This crank moves a welding robot's forearm through a rod. Datum: the shoulder axis and the lower arm's middle plane, y outward.

- Reducer output at y = 80: 110 mm across, nine M10 screws and a 12 mm dowel in ten even places on an 80 mm circle. Its grease must stay in, with a drain at the side.
- Steel journal, 30 mm thick, with a 38 mm head from y = 80 to 50; its free end runs in a bearing at y = 5 to 18.
- Rod pin, 17 mm, 210 mm out. Its 40 mm spacer bears at y = 27, its washer at y = 54.
- Zero pin, 6 mm, for setting the encoder. It goes through crank and lower arm 114 mm out, when they stand 30° apart; its hole lies 12° off the crank's line, on the arm's side.
- Room: a slot from y = 18 to 46 for the swinging part; a wall at y = 85.

The rod pulls at y = −4 with up to 11.3 kN, 25° off the crank's line. End buffers press the flanks with 15 kN, 166 mm out. 400 a year.

The rod pulls beside the crank, so sideways bending governs. The lever is 22 mm thick, which leaves 3 mm to each wall of the slot. Its middle lies 36 mm from the rod's line, so 11.3 kN × cos 25° × 36 mm = 370 N m bends it flatwise. Where it leaves the hub it is 76 mm high, and with the in-plane load I get about 100 MPa, and up to 110 farther out. A buffer's 15 kN gives 74 MPa at the hub. Ductile iron takes such reversing loads and shocks; grey iron is too brittle.

It is sand cast, and the bores for pin, journal and reducer are cut in one set-up, so they stay parallel. The 124 mm hub has a 3 mm recess that centres the reducer, an O-ring groove round the screws, and a drain thread between two of them. The journal is pressed in over 29 mm. At the pin a boss lengthens the reamed bore to 27 mm, and a 41 mm counterbore seats the spacer.

The part in CadQuery (millimetres):

```python
"""Crank. x runs from the shoulder axis to the rod pin; z runs outward, along the brief's y, from the inner face at y = 21."""

import math
import cadquery as cq

PITCH = 1.5  # M10
FINE_PITCH = 1
DRAFT = 1.2  # degrees, on all sand castings
STOCK = 3  # on cast faces that are machined
LEAD_IN = 0.6  # chamfer at the mouth of every seat


def polar(radius, turn, z=0):
    return radius * math.cos(math.radians(turn)), radius * math.sin(math.radians(turn)), z


CRANK_LENGTH = 210
ZERO_PIN = 6
CARRIER_DOWEL = (12, 40)
CARRIER_D = 110
CARRIER_PCD = 80
CARRIER_BOLTS = 9
CARRIER_RECESS = 3
CORD, CORD_ROOM = 2, 1.5  # the O-rings that close the grease room, squeezed by a quarter
OUTPUT_RING_BORE = 99
OUTPUT_GROOVE_W = 3
PASSAGE_PCD = 50
SUMP_D = 60
SUMP_DEPTH = 4
OUTLET_WAY_D = 6
OUTLET_DEPTH = 12
OUTLET_TURN = 162
OUTPUT_Y = 80  # the reducer's output face
NECK_R = 62
HUB_Y = OUTPUT_Y + CARRIER_RECESS
LEVER_Y, LEVER_T, LEVER_ROOT_R, LEVER_END_R = 21, 22, 42, 29  # the crank
LINK_ZERO_R, LINK_ZERO = 114, (18, 12)  # the pin holes' angles from the arm and from the crank: they meet at 30 degrees
ROD_BEARING = (17, 40, 13.25, 11, 12)
SUPPORT_BEARING = (30, 55, 13)  # 6006
CRANK_H = HUB_Y - LEVER_Y
JOURNAL_HEAD_D = 38
JOURNAL_HEAD_L = 30
PIVOT_SEAT_D, PIVOT_SEAT_Y, PIVOT_BOSS_R, PIVOT_BOSS_Y = 41, 27, 22, 54  # the seat of the rod spacer's flange, and the boss under the nut's washer
CARRIER_Z = CRANK_H - CARRIER_RECESS


def level(z, x=0, y=0):
    """A workplane that looks outward, at this height."""
    return cq.Workplane("XY", origin=(x, y, z))


def on_neck(p):
    """Whether a point lies where the lever runs into the neck."""
    return abs(math.hypot(p.x, p.y) - NECK_R) < 1 and 0 < p.z < LEVER_T + 0.1 and p.x > 0


def crank_body():
    # the lever's sides are tangents from its root to the circle round the rod pin
    reach = math.hypot(CRANK_LENGTH, LEVER_ROOT_R)
    turn = math.pi - math.atan2(LEVER_ROOT_R, CRANK_LENGTH) - math.acos(LEVER_END_R / reach)
    tx, ty = CRANK_LENGTH + LEVER_END_R * math.cos(turn), LEVER_END_R * math.sin(turn)
    lever = (
        level(-STOCK)
        .moveTo(0, LEVER_ROOT_R)
        .lineTo(0, -LEVER_ROOT_R)
        .lineTo(tx, -ty)
        .threePointArc((CRANK_LENGTH + LEVER_END_R, 0), (tx, ty))
        .close()
        .extrude(LEVER_T + STOCK, taper=DRAFT)
        .faces(">Z")
        .edges()
        .fillet(4)
    )
    neck = level(-STOCK).circle(NECK_R).extrude(CRANK_H + STOCK, taper=DRAFT)
    boss = level(0, CRANK_LENGTH).circle(PIVOT_BOSS_R).extrude(PIVOT_BOSS_Y - LEVER_Y, taper=DRAFT)
    return (
        lever.union(neck)
        .edges()
        .filter(lambda e: on_neck(e.positionAt(0.5)))
        .fillet(3)
        .union(boss)
    )


# the inner face is machined
crank = crank_body().cut(level(-STOCK, 88).box(310, 130, 2 * STOCK))

# the carrier's seat
crank = (
    crank.copyWorkplane(level(CRANK_H))
    .hole(CARRIER_D, CARRIER_RECESS)
    .faces(">Z")
    .edges(cq.selectors.RadiusNthSelector(0))
    .chamfer(LEAD_IN)
)

# the journal's bores
crank = (
    crank.copyWorkplane(level(CARRIER_Z))
    .hole(JOURNAL_HEAD_D + 1, JOURNAL_HEAD_L)
    .copyWorkplane(level(CARRIER_Z - JOURNAL_HEAD_L))
    .cskHole(SUPPORT_BEARING[0], SUPPORT_BEARING[0] + 2 * LEAD_IN, 90)
)

# the threads and the dowel's hole that take the main reducer's carrier; a blind thread has its core hole three pitches deeper
step = 360 / (CARRIER_BOLTS + 1)
crank = (
    crank.copyWorkplane(level(CARRIER_Z))
    .polarArray(CARRIER_PCD / 2, step, step, CARRIER_BOLTS, fill=False)
    .cboreHole(10 - PITCH, 10, 23, 23 + 3 * PITCH)
    .copyWorkplane(level(CARRIER_Z, CARRIER_PCD / 2))
    .cskHole(CARRIER_DOWEL[0], CARRIER_DOWEL[0] + 2 * LEAD_IN, 90, CARRIER_DOWEL[1] / 2 + 1)
)

# the rod pin's hole, the zero pin's hole and the seat of the rod spacer's flange
crank = (
    crank.copyWorkplane(level(PIVOT_BOSS_Y - LEVER_Y, CRANK_LENGTH))
    .cskHole(ROD_BEARING[0], ROD_BEARING[0] + 2 * LEAD_IN, 90)
    .copyWorkplane(cq.Workplane("XY", origin=polar(LINK_ZERO_R, -LINK_ZERO[1], LEVER_T)))
    .cskHole(ZERO_PIN, ZERO_PIN + 2 * LEAD_IN, 90)
    .copyWorkplane(level(0, CRANK_LENGTH))
    .circle(PIVOT_SEAT_D / 2)
    .cutBlind(PIVOT_SEAT_Y - LEVER_Y)
)

# the pocket in the carrier's seat, and the ways from it to a plug in the hub's side, between two of the carrier's screws
outlet = cq.Plane(
    origin=polar(NECK_R, OUTLET_TURN, CARRIER_Z - OUTLET_DEPTH),
    xDir=(0, 0, 1),
    normal=polar(1, OUTLET_TURN),
)
crank = (
    crank.copyWorkplane(level(CARRIER_Z))
    .hole(SUMP_D, SUMP_DEPTH)
    .copyWorkplane(cq.Workplane("XY", origin=polar(PASSAGE_PCD / 2, OUTLET_TURN, CARRIER_Z - SUMP_DEPTH)))
    .hole(OUTLET_WAY_D, OUTLET_DEPTH + 1)
    .copyWorkplane(cq.Workplane(outlet))
    .cboreHole(10 - FINE_PITCH, 10, 12, 12 + 3 * FINE_PITCH)
    .copyWorkplane(cq.Workplane(outlet))
    .hole(OUTLET_WAY_D, NECK_R - PASSAGE_PCD / 2)
)

# the O-ring's groove round the carrier screws
middle = OUTPUT_RING_BORE + CORD
crank = (
    crank.copyWorkplane(level(CARRIER_Z))
    .circle((middle + OUTPUT_GROOVE_W) / 2)
    .circle((middle - OUTPUT_GROOVE_W) / 2)
    .cutBlind(-CORD_ROOM)
)

result = crank
```
